A palletizer's square column, 350 mm outside and 334 inside with 12 mm inner corners, needs a foot that joins it to a flat turntable of 820 mm diameter and passes on 4 kN m of tilt and 2 kN m of torque. Measured from the column's axis, the turntable offers M16 threads at (−200, ±190), (−195, ±250), (±110, ±250), (215, ±250) and (250, ±80), and 12 mm pins at (−200, 0) and (250, 0); a reducer 142 mm square stands at (0, −292.5); a 10 mm hexagon key must pass here and through the turntable's 22 mm holes at radius 227.5, at 85° and 117°, to the M12 screws of the slewing ring's outer ring below; and two M10 belt-tensioning screws pull on the foot at (−207, ±70). A counterweight is slid into the column from below, and 100 feet are made a year.

The foot is a flange with the column's own 334 mm opening in it, so the counterweight can enter after welding. I laser cut it from 25 mm S235 and face it to 22 mm on the welded column, square to the column's length.

The outline, 500 x 550 mm, takes in all twelve bolts. Taken about the front edge, 4 kN m puts about 1.7 kN on the worst bolt, which is little for an M16. A notch 152 mm wide leaves 5 mm to each side of the reducer and 5.5 mm behind it.

The rear pin has a round 12 mm hole and places the foot. The front pin has a slot of 14 x 12.1 mm, which only stops it from turning, so the distance between the pins need not be exact. Two M10 threads take the tensioning screws, and two 22 mm holes let the key through.

CAD program (CadQuery, mm):

```python
"""Column foot."""

import math
import cadquery as cq


def sin(degrees):
    return math.sin(math.radians(degrees))


def cos(degrees):
    return math.cos(math.radians(degrees))


def polar(radius, angle):
    return radius * cos(angle), radius * sin(angle)


CLEAR = {3: 3.4, 4: 4.5, 5: 5.5, 6: 6.6, 8: 9, 10: 11, 12: 13.5, 16: 17.5}
FACED = 22
RING_CIRCLE = 455
KEY_HOLE, KEY_HOLES = 22, [polar(RING_CIRCLE / 2, angle) for angle in (85, 117)]  # as the column turns, a key reaches each screw of the outer ring through one of these
COLUMN = 350
COLUMN_WALL = 8
COLUMN_R = 20
HALF = COLUMN / 2
FLANGE_FRONT, FLANGE_HALF, FLANGE_NOTCH = -225, 275, (152, 216)
COLUMN_BOLTS = [(x, s * y) for x, y in ((-200, 190), (-195, 250), (-110, 250), (110, 250), (215, 250), (250, 80)) for s in (-1, 1)]
COLUMN_DOWELS, COLUMN_DOWEL_D = [(-200, 0), (250, 0)], 12
COLUMN_DOWEL_SLOT = (14, 12.1)  # the rear dowel places the column's foot, and the front one clocks it in this slot
PULLEY_W = 66
IDLER_SPACER = 5
IDLER_GAP = PULLEY_W + 2 * IDLER_SPACER
CHEEK_T = 6
CHEEK_HOLES = [(32, -50), (32, 50)]
DRAW_REACH = 26
DRAW_HOLES = [(-HALF - CHEEK_T - DRAW_REACH, s * (IDLER_GAP / 2 + CHEEK_HOLES[0][0])) for s in (-1, 1)]

inside = COLUMN - 2 * COLUMN_WALL
opening = (
    cq.Workplane("XY")
    .rect(inside, inside)
    .extrude(FACED)
    .edges("|Z")
    .fillet(COLUMN_R - COLUMN_WALL)
)

notch_half, notch_y = FLANGE_NOTCH[0] / 2, -FLANGE_NOTCH[1]
foot = (
    cq.Workplane("XY")
    .polyline([
        (FLANGE_FRONT, -FLANGE_HALF),
        (-notch_half, -FLANGE_HALF),
        (-notch_half, notch_y),  # room for the turn drive
        (notch_half, notch_y),
        (notch_half, -FLANGE_HALF),
        (FLANGE_HALF, -FLANGE_HALF),
        (FLANGE_HALF, FLANGE_HALF),
        (FLANGE_FRONT, FLANGE_HALF),
    ])
    .close()
    .extrude(FACED)
    .edges("|Z")
    .fillet(12)
    .cut(opening)  # the counterweight goes in here
    .faces(">Z")
    .workplane(origin=(0, 0, 0))
    .pushPoints([COLUMN_DOWELS[0]])
    .slot2D(*COLUMN_DOWEL_SLOT)
    .cutThruAll()
    .pushPoints(COLUMN_BOLTS)
    .hole(CLEAR[16])
    .pushPoints([COLUMN_DOWELS[1]])
    .hole(COLUMN_DOWEL_D)
    .pushPoints(DRAW_HOLES)
    .hole(10)
    .pushPoints(KEY_HOLES)
    .hole(KEY_HOLE)
)

result = foot
```
